Two of these, one above the other at 10 mm pitch, form the face of a toy robot. They fit between side strips whose inner faces are 30 mm apart, on one M3 screw a side; those screws are the datum. The upper one carries eyes on M3 screws 10 mm either side of the middle, with nuts 2.4 mm thick behind the face, and its side screws have their heads inside, 5.6 mm across and 2.4 mm high. The lower one must take a neck piece 28.5 mm wide between its sides. A child may push the face with 7 N. It is for indoor use, and 100,000 a year are wanted.

I use a U, 30 mm over its flanges, in stainless steel 430. At 0.76 mm thick it leaves 28.5 mm inside, which is the neck piece's width. It is 9.6 mm wide, so two stacked at 10 mm leave a 0.4 mm seam.

The depth comes from the eye nuts and the side screws' heads, which share the corners. With the flange holes 6.5 mm behind the front face, 6.5 − 0.76 − 2.4 − 2.8 leaves 0.5 mm between nut and head.

The web has three 4 mm holes at 10 mm pitch: the outer two take the eyes and the middle one is free. A 7 N push at the middle gives roughly 7 × 30/4 = 53 N·mm, or 100 MPa at the hole, well under the 260 MPa yield. The bracket is pierced, notched, bent and parted in one die, then tumbled.

The model, in OpenSCAD:

```openscad
// Face bracket.

$fn = 96;

PITCH = 10;
HOLE = 4;
WIDTH = 9.6;  // of the web and the flanges
T = 0.76;  // sheet thickness
BEND_R = 0.8;
FACE_BRACKET = [30, 6.5, [HOLE], [HOLE, HOLE, HOLE]];
eps = 0.01;

// Places of so many holes on the pitch, centred on 0.
function row(count) = [for (k = [0:count - 1]) (k - (count - 1) / 2) * PITCH];

module rounded_rectangle(width, height, r) {
    offset(r)
        square([width - 2 * r, height - 2 * r], center = true);
}

// The web's front face lies on z = 0 along x, and both flanges stand up, which is rearward in the robot.
// The side screws, the brief's datum, lie along x at z = first.
module u_bracket(width, first, flange_holes, web_holes) {
    last = first + (len(flange_holes) - 1) * PITCH;
    height = last + WIDTH / 2;
    places = row(len(web_holes));

    difference() {
        intersection() {
            rotate([90, 0, 0])
                linear_extrude(WIDTH + 2 * eps, center = true)
                    translate([0, height])
                        difference() {
                            rounded_rectangle(width, 2 * height, BEND_R + T);
                            rounded_rectangle(width - 2 * T, 2 * (height - T), BEND_R);
                        }

            rotate([90, 0, 90])
                linear_extrude(2 * width, center = true)
                    difference() {
                        hull()
                            for (y = [-last, last])
                                translate([0, y])
                                    circle(d = WIDTH);
                        for (k = [0:len(flange_holes) - 1])
                            translate([0, first + k * PITCH])
                                circle(d = flange_holes[k]);
                    }
        }

        for (k = [0:len(web_holes) - 1])
            translate([places[k], 0, -eps])
                cylinder(d = web_holes[k], h = T + 2 * eps);
    }
}

u_bracket(FACE_BRACKET[0], FACE_BRACKET[1], FACE_BRACKET[2], FACE_BRACKET[3]);
```
